The free end of a vacuum robot's brush roller turns in a small bearing that the owner lifts out together with the roller, then pulls off to clear the hair. Design what holds that bearing.

Distances run outward from the roller's end face. A steel pin, 3 mm in diameter, sticks out 8.0 mm. It turns in a bronze bush 3 x 6 x 4 mm. The ABS housing has a pocket, open below, at least 11.1 mm wide, with its roof 5.55 mm above the pin's axis and its end wall at 9.2 mm. A snap-on guard closes it from below with two pads, 5.55 mm under the axis, at 1.5 to 3.5 mm and 6.9 to 8.9 mm.

The roller turns at 1,200 rpm and loads this end with up to 5 N. The holder must not turn with it. Expect dust, hair and damp air, and an owner who won't look which way up it goes. 100,000 a year.

A square block can't turn in the pocket, and it fits in any of four positions, so there is no wrong way up. It is 11 mm across, 0.1 mm less than the room between roof and pads. It reaches from 0.7 to 9.1 mm, long enough to stand on both pads. Its long edges are rounded by 2.5 mm, which helps it find the pocket.

The bush sits at the mouth, pressed into a bore of 5.95 mm. Behind it a 5 mm hollow gives the pin's tip 0.2 mm of room, and 0.9 mm of wall closes the end, so dust can only come from the roller's side.

Acetal slides easily in and out of the ABS housing. It hardly swells in damp air, which keeps both the press fit and the 0.1 mm. The block is moulded in one pull, with bore and hollow on the same core, and it narrows slightly toward its closed end.

The part in FreeCAD (millimetres):

```python
"""Bearing cap. The pin's axis is z; the roller's end face lies at z = -75.5, and outward is -z."""

import math

import FreeCAD as App
import Part
from FreeCAD import Vector

DRAFT = 0.6
BLOCK = 11
BLOCK_X = (-84.6, -76.2)
IDLE_BUSH = (3, 6, 4)


def tile(width, z, radius):
    h = width / 2
    c = h - radius
    up = Vector(0, 0, 1)
    return Part.Wire([
        Part.makeLine(Vector(h, -c, z), Vector(h, c, z)),
        Part.makeCircle(radius, Vector(c, c, z), up, 0, 90),
        Part.makeLine(Vector(c, h, z), Vector(-c, h, z)),
        Part.makeCircle(radius, Vector(-c, c, z), up, 90, 180),
        Part.makeLine(Vector(-h, c, z), Vector(-h, -c, z)),
        Part.makeCircle(radius, Vector(-c, -c, z), up, 180, 270),
        Part.makeLine(Vector(-c, -h, z), Vector(c, -h, z)),
        Part.makeCircle(radius, Vector(c, -c, z), up, 270, 360),
    ])


def inset(length):
    """How far a drafted wall moves in over a length."""
    return length * math.tan(math.radians(DRAFT))


back, mouth = BLOCK_X
step = mouth - IDLE_BUSH[2]
floor = back + 0.9

narrowing = inset(mouth - back)
cap = Part.makeLoft([
    tile(BLOCK - 2 * narrowing, back, 2.5 - narrowing),
    tile(BLOCK, mouth, 2.5),
], True, True)
cap = cap.cut(Part.makeCylinder((IDLE_BUSH[1] - 0.05) / 2, IDLE_BUSH[2], Vector(0, 0, step)))
cap = cap.cut(Part.makeCone(2.5 - inset(step - floor), 2.5, step - floor, Vector(0, 0, floor)))

result = cap
Part.show(result)
```
